One per aircraft, 100 a year: the plate from which a drone's whole power unit hangs, 11.6 kg, under four rubber mounts.

Datum: the crankshaft's axis, x forward, y sideways. Holes needed:
- M6 mounts, above: x = −125 and 120, y = ±100
- M6 engine posts, below: ±62 square
- M4 for the rectifier, below: x = −157 and −94, y = ±68
- M4 for two boxes, below: x = 69 and 93, y = ±108
- M4 for the radiator hangers, below: x = 147 and 167, y = ±121

A landing hoop of 25.4 mm tube crosses 3 mm above the plate at x = −40 and bends down beyond y = ±121. Its clamps, 51 mm long in x, start at y = ±110 and reach the plate's level. Keep 5 mm clear of clamps and legs.

The generator's rotor ends 4.5 mm below the plate. A hard landing gives 17 g, of which the engine and muffler, 8 kg, act at the posts. Fuel, heat and rain are about.

All the fixings lie in one plane, so a flat plate serves, laser cut with every hole in one setting. It needs no flange underneath, which matters with the rotor 4.5 mm away.

It is 356 × 276 mm. A notch 64 mm wide on each side lets the legs pass, and narrows the plate to 160 mm. This waist, with a window in it, is the weakest section: two strips of 28 mm.

At 17 g the engine's posts put about 40 N m there. In 4.76 mm plate the strips have 56 × 4.76² / 6 = 211 mm³, so they see 190 MPa. Soft sheet such as 5052-H32 yields at about 193, which leaves nothing. 6061-T6, at 276, is taken, and anodised.

Rounded windows lighten the plate between the rows of holes. Their 14 mm corners, and 6 mm on the outline, avoid sharp notches in a part that vibrates.

The part in build123d (millimetres):

```python
"""Cradle, with its underside on z = 0. The crankshaft's axis, the brief's datum, stands at x = -165 here."""

from build123d import *

Z = Vector(0, 0, 1)
CLEARANCE = {2.5: 2.9, 3: 3.4, 4: 4.5, 5: 5.5, 6: 6.6}
HOOP_X = 205
MOUNTS = [(x, y) for x in (-290, -45) for y in (-100, 100)]
CRADLE_GAUGE, CRADLE_X, CRADLE_Y, CRADLE_WAIST = 4.76, (-346, 10), 138, 80
CRANK_X = -165
POST_SQUARE = 62
ENGINE_POSTS = [(CRANK_X + x * POST_SQUARE, y * POST_SQUARE) for x in (-1, 1) for y in (-1, 1)]
RECTIFIER_SCREWS = [(x, y) for x in (-322, -259) for y in (-68, 68)]
BOX_X = -84
BOX_Y = 108
BOX_SCREWS = [(BOX_X + x, s * BOX_Y) for s in (-1, 1) for x in (-12, 12)]
RADIATOR_X = -8
HANGER_BOLT = (10, 121)
HANGER_BOLTS = [(RADIATOR_X + sx * HANGER_BOLT[0], sy * HANGER_BOLT[1]) for sx in (-1, 1) for sy in (-1, 1)]


def both_sides(side):
    return [*side, *((x, -y) for x, y in reversed(side))]


rear, front = CRADLE_X
side = [(front, CRADLE_Y), (-HOOP_X + 32, CRADLE_Y), (-HOOP_X + 32, CRADLE_WAIST), (-HOOP_X - 32, CRADLE_WAIST), (-HOOP_X - 32, CRADLE_Y), (rear, CRADLE_Y)]
with BuildPart() as cradle:
    with BuildSketch():
        Polygon(*both_sides(side), align=None)
        fillet(vertices(), 6)
        for x, y, length, width in [(CRANK_X, 0, 110, 104), (-48, 0, 96, 130), (-286, 0, 104, 108), (-40, 0, 80, 160), *((x, s * 112, length, 36) for x, length in ((-142, 44), (-322, 32), (-260, 30)) for s in (1, -1))]:  # windows
            with Locations((x, y)):
                RectangleRounded(length, width, 14, mode=Mode.SUBTRACT)
        with Locations(MOUNTS + ENGINE_POSTS):
            Circle(CLEARANCE[6] / 2, mode=Mode.SUBTRACT)
        with Locations(RECTIFIER_SCREWS + BOX_SCREWS + HANGER_BOLTS):
            Circle(2.5, mode=Mode.SUBTRACT)
    extrude(amount=CRADLE_GAUGE, dir=Z)

result = cradle.part
```
